A 6 mm cable leaves a robot's upright shoulder barrel and loops across to the upper arm, which turns ±180° about a level axis. This part holds the start of that loop away from the barrel. The datum is the point where the barrel's axis meets the level axis. The barrel is 156 mm in diameter, and the guide sits opposite the upper arm, in line with the level axis. Two M4 threads lie 30 mm below the datum, 20° to either side. A rating plate on the barrel ends 14.5 mm below the datum, and the cabinet's lids are 103 mm below it. The cable's plug, 15 mm across, must pass through. Allow for a 50 N tug at the cable. 80 a year.

The loop changes length least if it starts near the axis that the arm turns about. I put the eye 180 mm out along that axis and 28 mm above it, which puts its centre 102 mm from the barrel's face. The eye is 21 mm wide, so the 15 mm plug passes. Both its mouths are rounded to a 5 mm radius, because square edges would chafe the cable as the arm turns.

A curved saddle, a rising arm and an eye in one piece suit powder-printed PA12, with no tooling for 80 a year. The saddle is 6 mm thick, fits the 156 mm barrel, and starts 16 mm below the datum, just under the rating plate. It ends at 64 mm, well above the lids. Two 4.5 mm holes take its screws.

The arm is 38 mm deep and 26 mm thick. A 50 N sideways tug gives 5,100 N mm at the barrel, or about 1.2 MPa. Beyond the eye a thinner tip slopes down and outward.

The model, in build123d:

```python
"""Cable guide. On the shoulder barrel, opposite the neck that carries the upper arm; the outside cable runs through its eye.

z runs down along the barrel's axis, and the datum, the shoulder's centre, is at z = -58; x runs toward the upper arm.
"""

import math
from types import SimpleNamespace as Size
from build123d import *

RADIALS = 8  # screws round each neck
BIG_REAR = Size(name="Big", journal=25, ring_seat=22, bearing=37, bearing_w=7, inner=28.8, shoulder=28, wave=(36.6, 31, 0.4), bore=20, tube=18, tube_bore=15, steady=(17, 23), guard=(12, 22),
                brake=86, brake_t=18, magnet=44, reader=58, pcd=74, bolt=4, bolt_l=25, board=96, spacer=5, notch=(34, 20), inlet=20, pad=(19, 31, 28), lead_r=37, lead_d=7, wires=(3, 7.2))
SLIM_REAR = Size(name="Slim", journal=17, ring_seat=15, bearing=26, bearing_w=5, inner=19.9, shoulder=19.4, wave=(25.6, 21.4, 0.3), bore=13, tube=12, tube_bore=8, steady=(10, 15), guard=(5.5, 12),
                 brake=56, brake_t=14, magnet=28, reader=37, pcd=48, bolt=3, bolt_l=20, board=66, spacer=4, notch=(23, 16), inlet=14, pad=(12, 20.5, 18), lead_r=25, lead_d=5, wires=(1.75, 5.4))
WAVE_ROOM = 1.5
CUP_DEPTH = 9
HEAVY = Size(name="Big", core=2.8, peg=9, rise=8, duct=14, aside=2, jaw_d=4, jaw_x=-3.2)
LIGHT = Size(name="Slim", core=1.6, peg=5, rise=4.5, duct=8, aside=-1.2, jaw_d=2.4, jaw_x=1.7)
LARGE = Size(name="Large", rear=BIG_REAR, barrel=156, room=144, front=83, rim=83, back=113, band=5, ring=5, ring_d=152, socket=140, grip=16, radial=5, floor=10,
             flange=147, flange_t=11, pcd=132, bolt=5, bolt_l=25, body=115, depth=32.5, out_z=25, in_z=-39.5, bore=36, hollow=44,
             out_d=97, out_pcd=72, out_l=16, in_d=54, in_pcd=45, in_bolt=4, in_l=35,
             stator=100, stack=25, coil=6, gap_d=75, rotor_bore=62, ledge=2.5, poles=28, slots=24, case=121, case_back=108, case_t=4, seat_l=14,
             dowel=(3, 10), board="Big", outer=HEAVY, inner=HEAVY, ratio=120, rated=281, peak=400, holds=3.3)
MEDIUM = Size(name="Medium", rear=BIG_REAR, barrel=122, room=112, front=66, rim=62, back=92, band=4, ring=5, ring_d=120, socket=110, grip=16, radial=5, floor=10,
              flange=115, flange_t=9, pcd=102, bolt=4, bolt_l=20, body=90, depth=27.5, out_z=21, in_z=-33.5, bore=29, hollow=35,
              out_d=76, out_pcd=57, out_l=16, in_d=42, in_pcd=35.5, in_bolt=3, in_l=35,
              stator=85, stack=23, coil=5.5, gap_d=63, rotor_bore=51, ledge=2.2, poles=20, slots=18, case=94.5, case_back=92, case_t=4, seat_l=12,
              dowel=(2, 6), board="Elbow", outer=HEAVY, inner=LIGHT, ratio=100, rated=140, peak=200, holds=1.8)
SMALL = Size(name="Small", rear=SLIM_REAR, barrel=92, room=81, front=47, rim=50, back=77, band=3, ring=3, ring_d=88, socket=78, grip=11, radial=3, floor=6.5,
             flange=84, flange_t=7, pcd=74, bolt=3, bolt_l=16, body=64, depth=28.5, out_z=20, in_z=-35.5, bore=19, hollow=24,
             out_d=54, out_pcd=40, out_l=12, in_d=32, in_pcd=25.5, in_bolt=3, in_l=20,
             stator=60, stack=10, coil=4.5, gap_d=43, rotor_bore=33, ledge=1.8, poles=20, slots=18, case=67.5, case_back=65, case_t=3, seat_l=10,
             dowel=(2, 6), board="Slim", outer=LIGHT, inner=LIGHT, ratio=100, rated=31, peak=54, holds=0.5)
for size in (LARGE, MEDIUM, SMALL):
    size.neck_z = size.out_z - size.front
    size.lip_z = size.out_z - 1.5
    size.neck_d = size.ring_d - 2
    size.rotor_end = size.in_z - size.in_l + 4
    size.rotor_z = size.rotor_end + size.stack + 4
    size.case_floor = size.rotor_end - size.coil
    size.case_end = size.case_floor - size.rear.bearing_w - WAVE_ROOM
    size.brake_end = size.case_end - size.rear.brake_t
    size.board_z = size.brake_end - CUP_DEPTH - size.rear.spacer
GUIDE = [(-88, 42, 20), (-180, -28, 24), (-232, 18, 11)]  # cable guide: circles beside and below the shoulder's centre
GUIDE_W, GUIDE_SCREWS, EYE_D = 26, (160, 200), 21
EYE_ROUND = 5  # at both mouths of the eye, where the cable rubs as the arm turns
DOWN = (Align.CENTER, Align.CENTER, Align.MAX)
CLEAR = {2: 2.4, 3: 3.4, 4: 4.5, 5: 5.5, 6: 6.6, 8: 9, 10: 11}


def sin(degrees):
    return math.sin(math.radians(degrees))


def cos(degrees):
    return math.cos(math.radians(degrees))


def facing(point, way, x=None):
    """A place whose z points that way."""
    return Location(Plane(tuple(point), x_dir=x, z_dir=way))


def radial(d, z, angles=None):
    """Places on a cylinder about z that look outward."""
    angles = angles or [360 * (k + 0.5) / RADIALS for k in range(RADIALS)]
    return [facing((d / 2 * cos(a), d / 2 * sin(a), z), (cos(a), sin(a), 0)) for a in angles]


def pierce(places, d, depth):
    """Round openings that are cut, cast or printed with the piece."""
    with Locations(*[p * Pos(0, 0, 1) for p in places]):
        Cylinder(d / 2, depth + 1, align=DOWN, mode=Mode.SUBTRACT)


def ring(outer, inner, low, high, edge=0):
    corner = (edge,) if edge else ()
    return [(inner / 2, low, *corner), (outer / 2, low, *corner), (outer / 2, high, *corner), (inner / 2, high, *corner)]


def guide_screws(d):
    return radial(d, LARGE.neck_z + GUIDE[0][1] - 12, GUIDE_SCREWS)


z, r = LARGE.neck_z, LARGE.barrel / 2
with BuildPart() as guide:
    with BuildSketch(Plane.XZ):
        for (x0, z0, r0), (x1, z1, r1) in zip(GUIDE, GUIDE[1:]):
            SlotCenterPoint(((x0 + x1) / 2, z + (z0 + z1) / 2), (x1, z + z1), 2 * min(r0, r1) - 2)
        with Locations((GUIDE[1][0], z + GUIDE[1][1])):
            Circle(GUIDE[1][2])
    extrude(amount=GUIDE_W / 2, both=True)
    with BuildSketch(Plane.XZ):  # saddle
        Polygon(*ring(2 * r + 12, 2 * r - 4, z + GUIDE[0][1] - 26, z + GUIDE[0][1] + 22), align=None)
    add(Rot(0, 0, 152) * revolve(axis=Axis.Z, revolution_arc=56, mode=Mode.PRIVATE))
    Cylinder(r, 400, mode=Mode.SUBTRACT)
    pierce(guide_screws(2 * r + 12), CLEAR[4], 7)
    pierce([facing((x, GUIDE_W / 2, z + down), (0, 1, 0)) for x, down, size in GUIDE[1:2]], EYE_D, GUIDE_W)
    fillet(guide.edges().filter_by(GeomType.CIRCLE).filter_by(lambda e: abs(e.radius - EYE_D / 2) < 0.01), EYE_ROUND)

result = guide.part
```
